A stereo pair sits at the ends of a cross bar on a drone, and you have the right-hand end. Once calibrated, the camera must not shift against the bar.

The bar is a square aluminium tube, 15 mm outside and 13 mm inside. Take its end face and axis as datum. The tube is free inside for 60 mm. A 2.7 mm hole runs through it from top to bottom, 12 mm from the end. The camera's centre lies 25 mm beyond the end face and 3 mm ahead of the bar's axis, and it looks 10 degrees down.

The camera is 18 mm deep, 44 mm wide and 30 mm high, and weighs 71 g with its lens. Its back has four M2.5 threads, 32 mm apart across and 20 mm in height, with two cable plugs in the middle. It goes in from the front and must be replaceable; the holder need not be. Five a year, in dust and sun.

With 71 g to carry, angle matters more than strength. A square plug, 12.7 mm across, goes 45 mm into the bar and is bonded there. Before the glue sets, its 0.3 mm of play lets it lean only 0.4 degrees; a 15 mm plug would allow over 1 degree. Length doesn't help against twist about the bar: there the play allows 1.6 degrees either way, so a jig must hold the camera's tilt until the glue has set. A 3 mm flange stops against the bar's end and sets the distance, and an M2.5 bolt crosses bar and plug 12 mm in, so the joint doesn't rest on glue alone.

The tilt is built into the shape, which suits PA12 printed from powder: no wedges and no adjustment to slip.

The camera sits in a channel 30.3 mm high with 3 mm walls. The roof runs 1 mm past the camera's front. The floor stops near mid-depth. Four 2.9 mm holes take the camera's screws from behind, and a 22 x 12 mm opening clears the plugs.

The flange has the channel's full height, 36.3 mm, so that it joins the roof and the floor as well as the back wall. At 19 mm, enough to cover the bar's end, it would meet only the back wall, and the camera would hang on a strip 3 mm thick, which bends about 0.1 degrees for each g fore and aft. Joined on three sides, the corner has a second moment of area of about 4700 mm4 against the strip's 43, and what bending is left lies in the flange itself.

The model, in CadQuery:

```python
"""Camera holder right. A long plug, bonded into the bar against its end so that the pair keeps its calibration,
and a channel that holds the camera by its back, top and bottom.
The origin lies on the bar's axis at its middle, 112 mm from the end face; y runs out toward the camera, which looks to -x, and z is up."""

import cadquery as cq

TUBE_WALL = 1
BOND = 0.3
M25_PRINTED = 2.9
BAR = 15
BAR_L = 224
HOLDER_BOLT_Y = 100
BAR_PLUG = BAR - 2 * TUBE_WALL - BOND
BAR_PLUG_L = 45
STEREO, CAMERA_SIZE, CAMERA_PITCH, HOLDER_T = 274, (18, 44, 30), 10, 3
CAMERA_HOLES = [(y, z) for y in (-16, 16) for z in (-10, 10)]

deep, wide, high = CAMERA_SIZE
back, lip = deep / 2 + HOLDER_T, high / 2 + 0.15
roof, sill = -deep / 2 - 1, -1
channel = [(back, lip + HOLDER_T), (roof, lip + HOLDER_T), (roof, lip), (deep / 2, lip),
           (deep / 2, -lip), (sill, -lip), (sill, -lip - HOLDER_T), (back, -lip - HOLDER_T)]

plug = (
    cq.Workplane("XZ", origin=(0, BAR_L / 2, 0))
    .rect(BAR_PLUG, BAR_PLUG)
    .extrude(BAR_PLUG_L)
    .edges("|Y or <Y")
    .chamfer(0.8)
    .copyWorkplane(cq.Workplane("XY", origin=(0, HOLDER_BOLT_Y, BAR_PLUG / 2)))
    .hole(M25_PRINTED)
)

# the flange joins back, roof and floor
flange = (
    cq.Workplane("XZ", origin=(HOLDER_T / 2 + 1, -wide / 2, 0))
    .rect(deep + HOLDER_T - 2, 2 * (lip + HOLDER_T))
    .extrude((STEREO - wide - BAR_L) / 2)
)

rear = cq.Workplane("YZ", origin=(back, 0, 0))
camera = (
    cq.Workplane("XZ")
    .polyline(channel)
    .close()
    .extrude(wide / 2 + 0.01, both=True)
    .union(flange)
    .copyWorkplane(rear)
    .pushPoints(CAMERA_HOLES)
    .hole(M25_PRINTED, HOLDER_T)
    .copyWorkplane(rear)
    .rect(22, 12)
    .cutBlind(-HOLDER_T)    # for the USB and trigger plugs
    .rotate((0, 0, 0), (0, 1, 0), -CAMERA_PITCH)
    .translate((-HOLDER_T, STEREO / 2, 0))
)

result = plug.union(camera)
```
